This contact carries a fan's supply from a circuit board to a plug that mates from below.

- Datum: the board's rear face, at the centre of the pin's hole; y to the rear, z up.
- Board: 2 mm thick, hole 1.3 mm; the copper to reach is on its front face.
- Plug: its axis stands at y = 34.5. When home, its upper end is at z = -2, and its contact chamber is 7 mm deep from there. The contacts grip a pin 0.8 mm square.
- Moulding: a plastic roof, from z = -1.2 to +1.2, encloses the run between board and plug. No bend may show below it, where the plug mates.
- Neighbouring pins stand 2.5 mm to each side.
- Current: 0.42 A at 24 V.
- Each drive has two fan sockets with three pins each: 120,000 a year.

At 120,000 a year, a pin stamped from 0.8 mm strip is the cheap answer: blanked 0.8 mm wide, it has the square section that the plug grips. Brass C260 bends well and is stiff enough for a contact pin; tin makes it easy to solder. The current needs little metal: 0.42 A / 0.64 mm² = 0.7 A/mm².

One right-angle bend joins the level run to the contact end. Its inner radius is 0.8 mm, so the curve ends at z = -1.2, level with the roof's underside. A larger radius would bring the curve out of the plastic.

The tip is at z = -8. That puts 6 mm of pin into the plug and leaves 1 mm to the bottom of its chamber, so the pin never stops the plug. Cut off square at the full 0.8 mm, the tip could butt against the contacts, which stand closer together than that. So the last 0.8 mm tapers on all four sides to a tip 0.4 mm square; 5.2 mm of full section remain in the plug. The stamping tool coins two of the tapers into the strip, and blanks the other two.

The other end reaches 3.5 mm forward from the datum, which is 1.5 mm past the board's front face for the solder. Across its corners the pin measures 1.13 mm, and so passes the 1.3 mm hole.

The part in build123d (millimetres):

```python
"""Fan pin. Leads to the rear from the circuit board, and points down into the plug. The brief's datum lies at y = -96.5, z = 62 here"""

import math
from build123d import *

DRAFT = 1
HALF = 90
SEAM = -77
DECK_Y = (-79.5, -83)
MODULE_HIGH = 17
FAN_SOCKET_AT, FAN_PLUG_Y = ((-67.3, 62), (67.3, 62), (39, 141)), -62          # (x, z) of the fan sockets, of which the third has a bought header instead of these pins; y of the plug's axis
FAN_PIN = 0.8
FAN_PIN_BEND = 0.8
FAN_PIN_TIP = 54
FAN_PIN_POINT = (0.4, 0.8)                  # width of the tip, and length of the taper that leads it between the contacts
POWER_Y = (DECK_Y[0] - MODULE_HIGH, DECK_Y[0] - MODULE_HIGH - 2)
LEAD_TAIL = 3.5


def lean(depth, angle=DRAFT):
    return abs(depth) * math.tan(math.radians(angle))


def outline(*corners):
    """Sketches a polygon through corners (u, v) or (u, v, radius)."""
    places, runs = [Vector(corner[:2]) for corner in corners], []
    for k, (here, corner) in enumerate(zip(places, corners)):
        radius = corner[2] if len(corner) > 2 else 0
        back, on = (places[k - 1] - here).normalized(), (places[(k + 1) % len(places)] - here).normalized()
        half = math.radians(back.get_angle(on)) / 2
        reach, crown = radius / math.tan(half), radius / math.sin(half) - radius
        runs.append([here + back * reach, here + (back + on).normalized() * crown, here + on * reach] if radius else [here])
    with BuildLine() as edge:
        for run, following in zip(runs, runs[1:] + runs[:1]):
            if len(run) > 1:
                ThreePointArc(*run)
            if run[-1] != following[0]:
                Line(run[-1], following[0])
    make_face(edge.edges())


def strip(line, thick, radius):
    """Sketches the section of bent sheet, from its middle line and its inner bend radius."""
    flanks, places = {-1: [], 1: []}, [Vector(*p) for p in line]
    for k, here in enumerate(places):
        come = (here - places[k - 1] if k else places[1] - here).normalized()
        go = (places[k + 1] - here).normalized() if k + 1 < len(places) else come
        across, turn = Vector(-come.Y - go.Y, come.X + go.X) / (1 + come.dot(go)), come.cross(go).Z
        for side, flank in flanks.items():
            p = here + across * (side * thick / 2)
            flank.append((p.X, p.Y, 0 if abs(turn) < 1e-6 else radius if turn * side > 0 else radius + thick))
    outline(*flanks[1], *flanks[-1][::-1])


def fan_pin_line():
    """The middle line (y, z), from the solder tail to the tip."""
    level = FAN_SOCKET_AT[0][1]
    return [(POWER_Y[0] - LEAD_TAIL, level), (FAN_PLUG_Y, level), (FAN_PLUG_Y, FAN_PIN_TIP)]


def flank(y):
    """Half the width of the drive's housing at the depth y; the pin doesn't use it."""
    return HALF - lean(y - SEAM)


with BuildPart() as pin:
    with BuildSketch(Plane.YZ):
        strip(fan_pin_line(), FAN_PIN, FAN_PIN_BEND)
    extrude(amount=FAN_PIN / 2, both=True)
    # All four sides taper to the tip
    tip, long = FAN_PIN_POINT
    for plane, middle in ((Plane.XZ, 0), (Plane.YZ, FAN_PLUG_Y)):
        with BuildSketch(plane):
            for s in (-1, 1):
                outline((middle + s * tip / 2, FAN_PIN_TIP), (middle + s * FAN_PIN / 2, FAN_PIN_TIP + long),
                        (middle + s * FAN_PIN, FAN_PIN_TIP + long), (middle + s * FAN_PIN, FAN_PIN_TIP))
        extrude(amount=HALF, both=True, mode=Mode.SUBTRACT)

result = pin.part
```
